- White outer cover for one side of a mobile robot; both sides are alike when turned round.
- Datum: mid-side at the floor; x forward, z up, depth d inward from the side plane.
- It fills x = -582 to 500 between the end covers, and z = 47 (bumper) to 287 (a trim bonded on above).
- Wheel: 204 in diameter, axis at x = 0, z = 102, outer face at d = 2; it moves 10 up and down, and 1 forward as it rises.
- Frame posts at d = 25 take M4 screws at x = ±107, z = 55. The screws must be reached from outside.
- Four ball sockets, at d = 25, steady it: at x = ±135, z = 250 and x = ±460, z = 80. They take ball studs that are bonded to the cover's inside.
- A camera bezel 36 across sits at x = 406, z = 137.
- A laser scanner at x = -626, d = 64 looks forward past the cover at z = 185 to 205. Its view must clear the side plane by x = 0.
- The front cover's scan groove, at the same height, is 8 deep at the seam and runs on into this cover.
- 800 a year.

This is a panel over a metre long, at 800 a year: thermoformed ABS needs only a one-sided tool. I use 3 mm sheet, blown to a bubble first so that the deep parts don't thin too much. The scanner's groove, up to 60 deep and only 33.5 wide, needs a plug as well, to push the sheet in: drawn in by vacuum alone, it would thin to about 0.7 there.

The scanner shapes it most. A groove from z = 177 to 210.5 starts 60 deep at the rear seam and runs out at x = -20, along the beam. Its flanks open by 3° so that it leaves the tool. Behind x = -460 its floor is cut open. A second groove carries on the front cover's: it is 8 deep at the front seam and runs out at x = 172.

The wheel arch is turned in 22 deep. With the 3 mm sheet, its floor lands on the posts at d = 25, and the two screws go in there, reached from outside and out of sight. The opening is cut 8 clear of the wheel's sides. Its crown is higher, at z = 224, which leaves 10 above the wheel at the top of its travel. Beside the crown it is tighter, as the arch's floor ends in a corner at z = 160. With the round of the opening centred on the arch, at z = 100, this corner would lie at x = 92, only 1 from the raised tread, and could rub. So the round is centred 5 higher, at z = 105: the corner lies at x = 95, and over 3.5 is left there.

The edges, the arch and the camera hole are routed after forming.

CAD program (FreeCAD, mm):

```python
"""Side cover. Drawn on the right; the left one is the same piece turned round.
The origin lies on the floor in the robot's middle, and y points left: the side plane is y = -440, so d = y + 440."""

import FreeCAD as App
import Part
from FreeCAD import Vector
from math import asin, cos, pi, radians, sin, tan

HALF_W = 440
SKIRT_Z = 48
CREASE_Z = 287
WALL = 3
EDGE_R = 6
SEAM_LONG, SEAM_SHORT, SEAM_GAP = 500, 582, 1.5  # the seams lie at these x beside the plain corners and the scanners' corners
DRAFT = 3
SIDE_GROOVE_LOW, SIDE_GROOVE_HIGH = 177, 210.5
SCANNER_X = 626
WAIST_X = SCANNER_X  # the WAIST points trace the scan groove from above, at the robot's front; side_body turns WAIST_BAY's last point and WAIST_END round to the rear
WAIST_START = (172, -HALF_W)
WAIST_KNEE = (520, -431.5)
WAIST_BAY = [(WAIST_X, 265), (600, 322), (585, 380)]
WAIST_END, WAIST_OPEN_X = (20, HALF_W), 460
SCAN_SILL = 180
ARCH_R, ARCH_Z, ARCH_DEPTH, CROWN_Z, CROWN_FOOT = 114, 100, 22, 110, 160  # the arch is turned in up to CROWN_FOOT, and cut out above
OPENING_Z = 105  # the round of the opening in the arch's floor is centred above the arch's own, to clear the raised wheel
CAMERA_Z = 137
SIDE_CAMERA_X = 406
BEZEL_HOLE = 36.2
ARCH_EAR = [(101, 60), (ARCH_R - 4, 80)]
ARCH_SCREW = (107, 55)
SLOPE = tan(radians(DRAFT))
CLEAR = {3: 3.4, 4: 4.5, 5: 5.5, 6: 6.6, 8: 9, 10: 11, 12: 13.5}


def outline(points):
    """A closed outline; a fourth number rounds that corner."""
    corners = [Vector(*p[:3]) for p in points]
    rounds = []
    for i, p in enumerate(points):
        corner = corners[i]
        if len(p) > 3 and p[3] > 0:
            r = p[3]
            a = (corners[i - 1] - corner).normalize()
            b = (corners[(i + 1) % len(corners)] - corner).normalize()
            half = a.getAngle(b) / 2
            middle = (a + b).normalize()
            rounds.append((corner + a * (r / tan(half)), corner + middle * (r / sin(half) - r), corner + b * (r / tan(half))))
        else:
            rounds.append((corner,))
    edges = []
    for i, points_here in enumerate(rounds):
        edges.append(Part.LineSegment(rounds[i - 1][-1], points_here[0]).toShape())
        if len(points_here) == 3:
            edges.append(Part.Arc(*points_here).toShape())
    return Part.Face(Part.Wire(edges))


def along(a, b, x):
    return x, a[1] + (b[1] - a[1]) * (x - a[0]) / (b[0] - a[0])


def over_tool(r, t):
    """The radius of an edge, or of the tool under it: the sheet thins a little there."""
    return r - 0.8 * t


def routed(face):
    """The room that a router cut leaves."""
    return face.extrude(Vector(0, -150, 0))


def arch(y):
    """The opening in the floor of the wheel arch. It leaves an ear at each foot, for the cover's screws."""
    r = ARCH_R - 4
    (foot_x, foot_z), (ear_x, ear_z) = ARCH_EAR
    right = [(foot_x, y, 0), (foot_x, y, foot_z), (ear_x, y, ear_z, 12), (r, y, OPENING_Z + r, r - 0.01)]
    return outline(right + [(-p[0], *p[1:]) for p in right[::-1]])


def crown(y):
    """The opening above CROWN_FOOT, with its two lower corners rounded."""
    r = 4.5
    tilt = asin((CROWN_FOOT + r - CROWN_Z) / (ARCH_R - r))
    x = (ARCH_R - r) * cos(tilt)
    half = (pi / 2 + tilt) / 2
    right = [Vector(x, y, CROWN_FOOT),
             Vector(x + r * sin(half), y, CROWN_FOOT + r - r * cos(half)),
             Vector(ARCH_R * cos(tilt), y, CROWN_Z + ARCH_R * sin(tilt))]
    left = [Vector(-p.x, p.y, p.z) for p in right]
    return Part.Face(Part.Wire([
        Part.Arc(*right).toShape(),
        Part.Arc(right[2], Vector(0, y, CROWN_Z + ARCH_R), left[2]).toShape(),
        Part.Arc(*left[::-1]).toShape(),
        Part.LineSegment(left[0], right[0]).toShape(),
    ]))


def side_body(t):
    """The right side cover's outside (t = 0) or its inside (t = WALL)."""
    back, front, y = -SEAM_SHORT - 15, SEAM_LONG + 15, -HALF_W + t
    blocks = []
    for z, way, far in ((SIDE_GROOVE_LOW - t, 1, 30), (SIDE_GROOVE_HIGH + t, -1, 305)):
        profile = outline([(back, y, far), (back, y, z, over_tool(EDGE_R, t)), (back, -360, z + way * 80 * SLOPE), (back, -360, far)])
        blocks.append(profile.extrude(Vector(front - back, 0, 0)))
    rear = [(-x, -v + t, 160) for x, v in (along(WAIST_END, WAIST_BAY[-1], -back), WAIST_END)]
    fore = [(x, v + t, 160) for x, v in (WAIST_START, along(WAIST_START, WAIST_KNEE, front))]
    waist = outline([(back, -360, 160), *rear, *fore, (front, -360, 160)]).extrude(Vector(0, 0, 70))
    body = waist.multiFuse(blocks).removeSplitter()

    r, lean, flare = ARCH_R + t, ARCH_DEPTH * tan(radians(3)), over_tool(4, t)
    lip = [(0, y - 5, ARCH_Z), (r + 8, y - 5, ARCH_Z), (r + 8, y - 0.3, ARCH_Z), (r, y + 0.02, ARCH_Z, flare),
           (r - lean, y + ARCH_DEPTH, ARCH_Z), (0, y + ARCH_DEPTH, ARCH_Z)]
    top = outline(lip).revolve(Vector(0, 0, ARCH_Z), Vector(0, -1, 0), 180)
    legs = outline(lip[1:-1] + [(-p[0], *p[1:]) for p in lip[-2:0:-1]]).extrude(Vector(0, 0, -ARCH_Z))
    return body.cut(top.fuse(legs).removeSplitter()).removeSplitter()


def side_cuts():
    floor = -HALF_W + ARCH_DEPTH + WALL + 1
    x0, x1, y = -SEAM_SHORT - 20, -WAIST_OPEN_X, -WAIST_BAY[-1][1] + 6
    z0, z1 = SCAN_SILL, SIDE_GROOVE_HIGH - 3
    return [routed(crown(floor)),
            routed(arch(floor)),
            Part.makeCylinder(BEZEL_HOLE / 2, 150, Vector(SIDE_CAMERA_X, -HALF_W + WALL + 2, CAMERA_Z), Vector(0, -1, 0)),
            routed(outline([(x0, y, z0, 6), (x1, y, z0, 6), (x1, y, z1, 6), (x0, y, z1, 6)]))]


cover = side_body(0).cut(side_body(WALL))
cover = cover.common(Part.makeBox(SEAM_LONG + SEAM_SHORT - SEAM_GAP, HALF_W + 5 - 365, CREASE_Z - SKIRT_Z,
                                  Vector(-SEAM_SHORT + SEAM_GAP / 2, -HALF_W - 5, SKIRT_Z)))
for cut in side_cuts():
    cover = cover.cut(cut)
for s in (1, -1):
    cover = cover.cut(Part.makeCylinder(CLEAR[4] / 2, WALL + 1, Vector(s * ARCH_SCREW[0], ARCH_DEPTH - HALF_W, ARCH_SCREW[1]), Vector(0, 1, 0)))

result = cover.removeSplitter()
Part.show(result)
```
